This vertical shaft joins a mower's front wheel arm to its steering gear, carries 69 N of weight, turns with up to 6 Nm and, when the mower is lifted, must fall 5 mm by the wheel's own weight. Heights count from the underside of the lower of two 15 mm ball bearings, which fill 0 to 9 and 17 to 26: the gear's hub, with a bore of 15.1 and flats 12.1 apart, lies from 26 to 40 and stops the fall, and the arm has a 13 mm square hole from -10.5 to -2.5 with room for a thin M12 x 1 nut below. A cable 4 mm thick runs up through the middle, a ring magnet with a 15 mm bore sits round the top at 46 to 49, the wheel pushes with 68 N at the ground, 188 mm below the datum, and 40,000 shafts are needed a year in wet surroundings.

Wet grass and a sliding fit call for stainless steel; 303 turns well. The shaft is turned from bar in two set-ups, and then its square and flats are milled.

From below it has an M12 x 1 thread, a 13 mm square for the arm and a collar of 20 mm that bears on the lower bearing's inner ring and carries the mower. The shank is 0.03 mm under 15, so it slides in both bearings. Two flats 11.97 mm apart take the gear's torque at any height. A circlip groove from 45 to 46.1 leaves 5 mm of fall above the hub. But its clip is only 1 mm thick, so at the end of the fall it would meet a magnet at 46 before the groove's upper wall, and the magnet's glue would take the knock. A lower groove would cost some of the 5 mm. The magnet's designer is therefore asked to have it glued on 0.3 mm higher, at 46.3 to 49.3, so that it stands 0.3 mm above the shaft's end; the groove's wall then stops the shaft, after 5.1 mm, with 0.2 mm left between clip and magnet. The model shows only the shaft, without the magnet.

A 7 mm bore passes the cable. The weakest section is the thread's relief, 10.6 mm outside. If it took the whole bending moment, 68 N x 178 mm = 12.1 Nm, it would see 128 MPa, against a yield of at least 190.

The model, in CadQuery:

```python
"""Steering shaft, upright. Here z counts from the lawn: the brief's datum, the underside of the lower bearing, is at z = 188."""

import cadquery as cq

WHEEL_DROP = 5  # a front wheel falls so far when the mower is lifted
GEAR_HUB_TOP = 228
STEER_CLIP_Z = GEAR_HUB_TOP + WHEEL_DROP
TOWER_TOP = 214
STEER_BEARINGS = (188, 205)
CROWN_TOP = 185.5
CROWN_HUB_Z = 177.5
STEER_SHAFT_D, STEER_BORE, STEER_FLATS, STEER_SQUARE, STEER_THREAD = 15, 7, 12, 13, 12
STEER_FOOT, STEER_TOP, SLIDING = 170.5, 237, 0.03  # sliding: what comes off a shaft that slides in its bearings

SQUARE_Z = CROWN_HUB_Z + 1.6


def steering_shaft_profile():
    """From its foot: the thread, the square for the wheel arm, the collar that carries the mower, and the shank; then its two grooves."""
    r, m, collar = (STEER_SHAFT_D - SLIDING) / 2, STEER_THREAD / 2, STEER_BEARINGS[0]
    profile = [(m - 0.6, STEER_FOOT), (m, STEER_FOOT + 0.6), (m, SQUARE_Z), (7.5, SQUARE_Z), (8.5, SQUARE_Z + 1), (8.5, CROWN_TOP), (10, CROWN_TOP), (10, collar), (r, collar), (r, STEER_TOP - 1), (r - 0.6, STEER_TOP)]
    return profile, [(m - 0.7, CROWN_HUB_Z, SQUARE_Z), (7.15, STEER_CLIP_Z, STEER_CLIP_Z + 1.1)]  # thread relief, DIN 471 15 (the magnet is to sit from z = 234.3, clear of this groove's upper wall)


profile, grooves = steering_shaft_profile()
shaft = (
    cq.Workplane("XZ")
    .polyline([(STEER_BORE / 2, STEER_FOOT), *profile, (STEER_BORE / 2, STEER_TOP)])
    .close()
    .revolve(360, (0, 0), (0, 1))
)
for r, z0, z1 in grooves:
    shaft = shaft.cut(cq.Workplane("XY", origin=(0, 0, z0)).circle(10).circle(r).extrude(z1 - z0))

flats = (
    cq.Workplane("XY", origin=(0, 0, TOWER_TOP - 0.2))
    .rect(24, 24)
    .rect(STEER_FLATS - SLIDING, 20)
    .extrude(STEER_TOP + 1 - (TOWER_TOP - 0.2))
)
square = (
    cq.Workplane("XY", origin=(0, 0, CROWN_HUB_Z))
    .rect(24, 24)
    .rect(STEER_SQUARE - SLIDING, STEER_SQUARE - SLIDING)
    .extrude(CROWN_TOP - CROWN_HUB_Z)
)

result = shaft.cut(flats).cut(square)
```
